Base of a drone's battery pack, under a screwed-on cover. Origin at the middle of its underside, mm.
- Holds six pouch cells, stacked to 28.8 high, x -47 to 50, y ±51; a 90 x 1.6 board on edge at x = -50; and a gauge board at the +x end, facing out, its back at x = 56.9, screws at y 2 and 42, height 26.5, and a key to press at y 22, height 22.1.
- The pack's outside is 132 x 123, with an 11 mm radius along the two lower edges that run in x. The cover's wall is 1.6 thick, and four countersunk M2 screws enter it from below at (±60, ±50.5).
- On the aircraft, four studs at (±57, ±37) with 7 mm heads, undersides at 4.0, tops at 7.3. Released, they stand 2.4 further toward -y. Their 10 mm collars rise 0.5 above the underside, and some foam pads 1.6.
- Pegs at (-57, 22) and (57, -22), 6 across, 12.5 high.
- A 10.5 x 22 connector at (-57, 0). The pack's half is held by two countersunk M2 screws from below, at y ±14.5; a 16 x 27.5 foam seal on the aircraft surrounds it.
- Carried by the pack, the aircraft pulls 14 N on each stud.
- Must stand on a table and keep drizzle out.
- 150 a year.

Everything from the aircraft comes up in two rows under the pack's ends, outside the cells, so the pockets can rise beside the stack instead of under it.

Each stud enters an 8.2 mm hole, centred on its released place with 0.6 mm round the head. When it slides back, the head lies 1.8 mm over a ledge 2.4 mm thick. At 14 N the ledge sees only about 1 MPa in shear. The pockets are blind, with 1.1 mm walls, so water stays out.

Such undercut pockets would not come out of a plain mould. Sintered PA12 makes them directly, together with the 1.2 mm cradle walls, the board's slot and the gauge's bosses.

The base is 3.2 mm thick, and 1.6 mm under the cells. Two troughs 1.6 mm deep take collars and pads, so the underside stays flat on a table. Peg holes are 6.4 mm for a short 1.9 mm land and wider above, so that a tilted pack doesn't jam. A lip stands up inside the cover's seam.

The model, in CadQuery:

```python
"""Pack tray."""

import math
import cadquery as cq

CLEAR = {2: 2.4, 2.5: 2.9, 3: 3.4, 4: 4.5}  # clearance holes, by thread
SUNK = 2.24  # ISO 10642 head, in diameters
TAPPING_PILOT = 1.7
SEAM = 0.25
BOARD_T = 1.6
TRAY_BOSS_D = 5.4
DOCK_X = 57  # connector, guides, pads and studs stand in two rows, under the pack's ends
CONNECTOR = (10.5, 22)
CONNECTOR_SCREW = 14.5
CONNECTOR_SEAL_W = 2.75
GUIDE_Y = 22
GUIDE_D = 6
GUIDE_H = 13
GUIDE_LAND = 2.5
STUD_Y, LATCH_TRAVEL, LATCH_BITE = 37, 2.4, 1.8
STUD_HEAD = (7, 0.5)
STUD_CONE = (2.6, 2.8)
STUD_COLLAR = (10, 1)
PACK_FLOAT = 0.5  # from the aircraft's deck up to the pack's underside; heights of studs and guides (the pegs) count from the deck
PACK_X, PACK_Y, PACK_H, PACK_LOW_R, PACK_TOP_R, PACK_LEAN, PACK_CHAMFER = 66, 61.5, 39, 11, 3.5, 12, 2
PACK_WALL, PACK_RIM, PACK_LIP = 1.6, 3.2, (55.4, 1.1, 2.5)
LAMP_Y = 22
KEY_Z = 22.1
PACK_SCREW = (60, 50.5)
DOCK_DEPTH, DOCK_PLAY, LEDGE_T, LEDGE_HOLE, POCKET_T = 1.6, 0.3, 2.4, 8.2, 1.1  # blind pockets for what stands on the deck
CELL_X = (-47, 50)
CELL_Y = 51
CRADLE_Y, CRADLE_T, CRADLE_H = CELL_Y + 0.3, 1.2, 31
BMS_X = -50
BMS_Y = 45
GAUGE_X = 56.9
GAUGE_Z = 20.3
GAUGE_SCREW = (20, 6.2)


def four(x, y):
    return [(x, y), (-x, y), (-x, -y), (x, -y)]


def block(x, y, z):
    center = (sum(x) / 2, sum(y) / 2, sum(z) / 2)
    return cq.Workplane("XY", origin=center).box(abs(x[1] - x[0]), abs(y[1] - y[0]), abs(z[1] - z[0]))


def countersunk(part, points, z, d, head_d, depth):
    """Countersunk holes that enter the part from below, at height z."""
    below = cq.Workplane(cq.Plane(origin=(0, 0, z), xDir=(1, 0, 0), normal=(0, 0, -1)))
    return part.copyWorkplane(below).pushPoints([(x, -y) for x, y in points]).cskHole(d, head_d, 90, depth)


CONNECTOR_SCREWS = [(-DOCK_X, -CONNECTOR_SCREW), (-DOCK_X, CONNECTOR_SCREW)]
STUDS, PACK_PADS = four(DOCK_X, STUD_Y), four(DOCK_X, GUIDE_Y)
GUIDE_AT = PACK_PADS[1::2]
GAUGE_SCREWS = [(-GAUGE_SCREW[0], GAUGE_SCREW[1]), GAUGE_SCREW]


def in_hull(origin, points):
    return [(origin[0] + x, origin[1] + y) for x, y in points]


CONNECTOR_SEAL = [side + 2 * CONNECTOR_SEAL_W for side in CONNECTOR]
STUD_CATCH = PACK_FLOAT + DOCK_DEPTH + LEDGE_T
STUD_TOP = STUD_CATCH + STUD_HEAD[1] + STUD_CONE[1]


def pack_solid():
    """Across the pack: sides that lean in over a large lower radius."""
    lean = math.radians(PACK_LEAN)
    foot = PACK_Y - PACK_LOW_R + PACK_LOW_R / math.tan((math.pi / 2 - lean) / 2)
    top = foot - PACK_H * math.tan(lean)
    return (
        cq.Workplane("YZ")
        .polyline([(foot, 0), (top, PACK_H), (-top, PACK_H), (-foot, 0)])
        .close()
        .extrude(PACK_X, both=True)
        .edges("|X and <Z")
        .fillet(PACK_LOW_R)
        .edges("|X and >Z")
        .fillet(PACK_TOP_R)
        .faces("<X or >X")
        .edges()
        .chamfer(PACK_CHAMFER)
    )


PACK_IN_X = PACK_X - PACK_WALL
LEDGE_Y = STUD_HEAD[0] / 2 - LATCH_BITE - LEDGE_HOLE / 2  # from a latched stud to the middle of its hole


def ledge_slots(d, z, top):
    return (
        cq.Workplane("XY", origin=(0, 0, z))
        .pushPoints(in_hull((0, LEDGE_Y / 2), STUDS))
        .slot2D(d - LEDGE_Y, d, 90)
        .extrude(top - z)
    )


def make_pack_tray():
    """It stands on its flat underside. Studs and guides enter blind pockets, and a lip stands up inside the cover's seam."""
    outer, back = CRADLE_Y + CRADLE_T, CELL_X[1] + SEAM
    slot, (lip_y, lip_t, lip_h) = (BMS_X - BOARD_T - 0.15, BMS_X + 0.15), PACK_LIP
    ledge, roof, relief = DOCK_DEPTH + LEDGE_T, STUD_TOP + DOCK_PLAY, GUIDE_D + 1.4

    tray = pack_solid().intersect(block((-PACK_X - 5, PACK_X + 5), (-PACK_Y - 5, PACK_Y + 5), (-5, PACK_RIM)))
    tray = tray.cut(block((CELL_X[0] - SEAM, back), (-CRADLE_Y, CRADLE_Y), (PACK_WALL, PACK_RIM)))
    tray = tray.union(block((back, back + CRADLE_T), (-outer, outer), (PACK_RIM, CRADLE_H)))
    for side in (-1, 1):
        for x, y, top in (
            ((slot[0] - CRADLE_T, back), (side * CRADLE_Y, side * outer), CRADLE_H),
            ((slot[0] - CRADLE_T, CELL_X[0] - SEAM), (side * (BMS_Y - 2), side * (BMS_Y + 1.4)), CRADLE_H),
            ((CELL_X[0] - SEAM - CRADLE_T, CELL_X[0] - SEAM), (side * BMS_Y, side * outer), CRADLE_H),
            ((-PACK_IN_X + 2, PACK_IN_X - 2), (side * (lip_y - lip_t), side * lip_y), PACK_RIM + lip_h),
            ((side * (PACK_IN_X - SEAM - lip_t), side * (PACK_IN_X - SEAM)), (-BMS_Y - 1.5, BMS_Y + 1.5), PACK_RIM + lip_h),
        ):
            tray = tray.union(block(x, y, (PACK_RIM, top)))

    tray = tray.union(ledge_slots(LEDGE_HOLE + 2 * POCKET_T, PACK_RIM, roof + POCKET_T))
    tray = tray.union(
        cq.Workplane("XY", origin=(0, 0, PACK_RIM))
        .pushPoints(GUIDE_AT)
        .circle(relief / 2 + POCKET_T)
        .extrude(GUIDE_H + DOCK_PLAY + POCKET_T - PACK_RIM)
    )
    tray = tray.cut(block(slot, (-BMS_Y - 0.2, BMS_Y + 0.2), (PACK_RIM, CRADLE_H)))

    gauge = cq.Workplane("YZ", origin=(GAUGE_X, 0, 0)).pushPoints(in_hull((LAMP_Y, GAUGE_Z), GAUGE_SCREWS))
    tray = tray.union(gauge.circle(TRAY_BOSS_D / 2).extrude(-(GAUGE_X - back), combine=False))
    tray = tray.cut(gauge.circle(TAPPING_PILOT / 2).extrude(-(GAUGE_X - back - CRADLE_T), combine=False))
    tray = tray.union(block((back, GAUGE_X), (LAMP_Y - 1.5, LAMP_Y + 1.5), (PACK_RIM, KEY_Z)))  # backs the gauge board behind its key

    dock_x = STUD_COLLAR[0] / 2 + DOCK_PLAY
    dock_y = STUD_Y + LATCH_TRAVEL + DOCK_PLAY + STUD_COLLAR[0] / 2
    for x in (DOCK_X, -DOCK_X):
        tray = tray.cut(block((x - dock_x, x + dock_x), (-dock_y, dock_y), (0, DOCK_DEPTH)).edges("|Z").fillet(3))
    tray = tray.cut(
        cq.Workplane("XY")
        .center(-DOCK_X - 1, 0)
        .rect(CONNECTOR_SEAL[0] + 2 + 2 * SEAM, CONNECTOR_SEAL[1] + 2 * SEAM)
        .extrude(DOCK_DEPTH)
    )

    tray = tray.cut(ledge_slots(LEDGE_HOLE, ledge, roof))
    for points, d in ((in_hull((0, LEDGE_Y), STUDS), LEDGE_HOLE), (GUIDE_AT, GUIDE_D + 0.4)):
        tray = countersunk(tray, points, DOCK_DEPTH, d, d + 1.2, GUIDE_LAND)
    # above its short land the bore is wider, so a tilted pack doesn't jam
    tray = tray.cut(
        cq.Workplane("XY", origin=(0, 0, GUIDE_H + DOCK_PLAY))
        .pushPoints(GUIDE_AT)
        .circle(relief / 2)
        .extrude(-(GUIDE_H + DOCK_PLAY - DOCK_DEPTH - GUIDE_LAND))
    )

    tray = tray.cut(
        cq.Workplane("XY")
        .center(-DOCK_X, 0)
        .rect(CONNECTOR[0] + 2 * SEAM, CONNECTOR[1] + 2 * SEAM)
        .extrude(PACK_RIM)
        .edges("|Z")
        .fillet(2)
    )
    for points, z in ((four(*PACK_SCREW), 0), (CONNECTOR_SCREWS, DOCK_DEPTH)):
        tray = countersunk(tray, points, z, CLEAR[2], SUNK * 2, PACK_RIM)
    return tray


result = make_pack_tray()
```
